Lacquered cabinet fronts must come out unmarked from a hand clamp that presses with 2.26 kN, so each of its two jaws needs a soft face, 200,000 a year in all. The face fits on a flat plate, 35 mm wide, 5 mm thick at the middle but 4.6 mm at its side edges, and 49.5 mm high, with 7 mm radii at its top corners and, 42 mm above its foot, a bead 26 mm long that stands 0.5 mm proud on the work side. An arm 26 mm wide joins the plate's back up to 42 mm from the foot. The working face lies 6.25 mm in front of the plate's mid-plane, and the pad must go on by hand and stay on without glue.

TPU is soft, to spare the lacquer, and tough enough to be pulled on and off. The pad is a channel with a closed top that slides down over the plate.

Its slot is 34.7 x 4.7 mm, 0.3 mm less than the plate's width and its thickness at the middle. So it grips the sides by 0.3 mm, and the plate's thickness, between the front wall and the lips behind the thinner edges, by about 0.15 mm. A groove inside snaps over the bead. The back is open for 26.4 mm to pass the arm, which leaves a lip of about 4 mm behind each edge of the plate.

Outside it measures 43 x 53.5 x 12.5 mm. The walls are then all about 4 mm thick and cool evenly in the mould. Over that face 2,260 N gives about 1 MPa when the pad sits flat. The face carries a cross of grooves, 1.6 mm wide and 0.8 mm deep. A slide forms the slot, and the bead's groove strips off it.

The part in CadQuery (millimetres):

```python
"""Pad. A channel with a closed top, which slides down over a jaw plate. Its face looks along z."""

import math

import cadquery as cq

DRAFT = 1
RIB_DRAFT = 0.6
RUN = 0.2
PAD_W, PAD_H, PAD_T, PAD_R, PAD_EDGE = 43, 53.5, 12.5, 11, 1
GROOVE_W, GROOVE_DEPTH, GROOVE_Y = 1.6, 0.8, 33.5
JAW_PLATE_W, JAW_PLATE_T = 35, 5
JAW_PLATE_H, JAW_PLATE_R, PAD_GRIP = 49.5, 7, 0.3  # the pad's slot is PAD_GRIP smaller than the plate
BARB_Y, BARB_D, BARB_H = 42, 2.4, 0.5  # a bead across each jaw plate snaps into the pad
ARM_Z = 13


def outline(w, y0, y1, r):
    """The face within an outline, from -w to w, with its top corners rounded."""
    return (
        cq.Sketch()
        .polygon([(-w, y0), (w, y0), (w, y1), (-w, y1), (-w, y0)])
        .vertices(">Y")
        .fillet(r)
        .reset()
    )


def barb():
    return (
        cq.Workplane("YZ", origin=(0, BARB_Y, (JAW_PLATE_T - BARB_D) / 2 + BARB_H))
        .circle(BARB_D / 2)
        .extrude(ARM_Z, taper=RIB_DRAFT)
        .mirror("YZ", union=True)
    )


def pad_slot(y0=0):
    """The room for the jaw plate."""
    w = (JAW_PLATE_W - PAD_GRIP) / 2
    return (
        cq.Workplane("XY")
        .placeSketch(outline(w, y0, JAW_PLATE_H, JAW_PLATE_R))
        .extrude((JAW_PLATE_T - PAD_GRIP) / 2, both=True)
        .union(barb())
    )


w, lip, top = PAD_W / 2, ARM_Z + RUN, JAW_PLATE_H - 3

# a half to each side of the parting
pad = (
    cq.Workplane("XY")
    .placeSketch(outline(w, 0, PAD_H, PAD_R).vertices("<Y").fillet(1.5).reset())
    .extrude(PAD_T / 2, taper=DRAFT)
    .faces(">Z")
    .edges()
    .fillet(PAD_EDGE)
    .mirror("XY", union=True)
)

# the opening for the arm has its nominal size at the parting and widens towards the back
spread = PAD_T * math.tan(math.radians(DRAFT))
arm_slot = (
    cq.Workplane("XY", origin=(0, 0, -PAD_T))
    .placeSketch(outline(lip + spread, -1, top + spread, 1 + spread))
    .extrude(PAD_T, taper=DRAFT)
)
pad = pad.cut(pad_slot(-1)).cut(arm_slot)

# a cross of grooves in the face
face = cq.Workplane("XY", origin=(0, GROOVE_Y, PAD_T / 2))
pad = pad.cut(face.rect(2 * PAD_W, GROOVE_W).extrude(-GROOVE_DEPTH))
pad = pad.cut(face.rect(GROOVE_W, 2 * PAD_H).extrude(-GROOVE_DEPTH))

result = pad
```
